This pipe carries water from a drone's tilting pivot to the nozzle coupler. The aircraft stands on its feet with the unpowered pipe hanging straight down.

Measured from the tilt axis:
- Pivot port: G1/4, face at 24 mm.
- Coupler with nozzle: the same kind of port; it reaches 112 mm beyond its port face and weighs 137 g.
- Both ports: thread 14.1 mm deep, then an 11.8 mm bore to a flat bottom at 16.5 mm, where a 1 mm copper ring (8.2 x 11.5) does the sealing.
- Nozzle tip at least 350 mm out, to keep spray off the airframe; the ground is at 425 mm.

Duty: 310 bar, 110 N of recoil along the pipe, or 45 litres a minute with chlorine-based cleaner and little pressure to spare. The tilt drive is small, so weight at the tip counts. Yearly need: 150.

Seamless 316 tube stands the pressure, and only its ends need work on a lathe. It stands the cleaner only if clear water flushes it out after each use: left standing, chlorine pits 316, first in the crevices at the copper rings. It is 14 mm outside with an 8 mm bore. At 45 litres a minute the water runs at 15 m/s and loses about 0.8 bar over the length; a narrower bore would cost much more.

The ends need a G1/4 thread and must also reach the copper ring below the port's last thread. Each therefore has a plain spigot, 11.4 mm across and 3.5 mm long, ahead of 14 mm of thread. That is the thinnest wall, 1.7 mm: 310 bar makes 91 MPa of hoop stress there, under half the yield of soft 316.

The pipe is 285 mm long. With 15.5 mm in each port the nozzle ends 390 mm from the axis, beyond the 350 asked for and 35 mm above the ground when hanging. Black powder coat finishes it, with the bore and the last 20 mm at each end masked: coated threads would not enter the ports, and the copper rings need bare metal.

The part in OpenSCAD (millimetres):

```openscad
// Lance, along x from its end in the pivot port, which lies 8.5 mm out from the tilt axis.

$fn = 96;

G1_4 = [13.16, 1.337, 11.8];
PIPE_D = 14;
PIPE_BORE = 8;
PIPE_THREAD_L = 14;
STUD_L = 12;  // stud length of ISO 1179
PORT_DRILL = 16.5;
LANCE_RING = [8.2, 11.5, 1];
PORT_DEPTH = PORT_DRILL - LANCE_RING[2];
SPIGOT_L = PORT_DEPTH - STUD_L;
LANCE_L = 285;

// A tube end, as radius and distance from the end: a spigot that is tightened on its copper ring, and the thread.
function pipe_end(d, thread, thread_l) =
    let (r = thread[0] / 2, spigot = thread[2] / 2 - 0.2, end = SPIGOT_L + thread_l)
    [
        [spigot, 0],
        [spigot, SPIGOT_L - 0.5],
        [r, SPIGOT_L + 0.5],
        [r, end + 2],
        [d / 2, end + 3]
    ];

module pipe(length, d = PIPE_D, bore = PIPE_BORE, thread = G1_4, thread_l = PIPE_THREAD_L) {
    near = pipe_end(d, thread, thread_l);
    far = [for (i = [len(near) - 1 : -1 : 0]) [near[i][0], length - near[i][1]]];

    // hard-drawn seamless tube
    rotate([0, 90, 0])
        rotate_extrude()
            polygon(concat([[bore / 2, 0]], near, far, [[bore / 2, length]]));
}

pipe(LANCE_L);
```
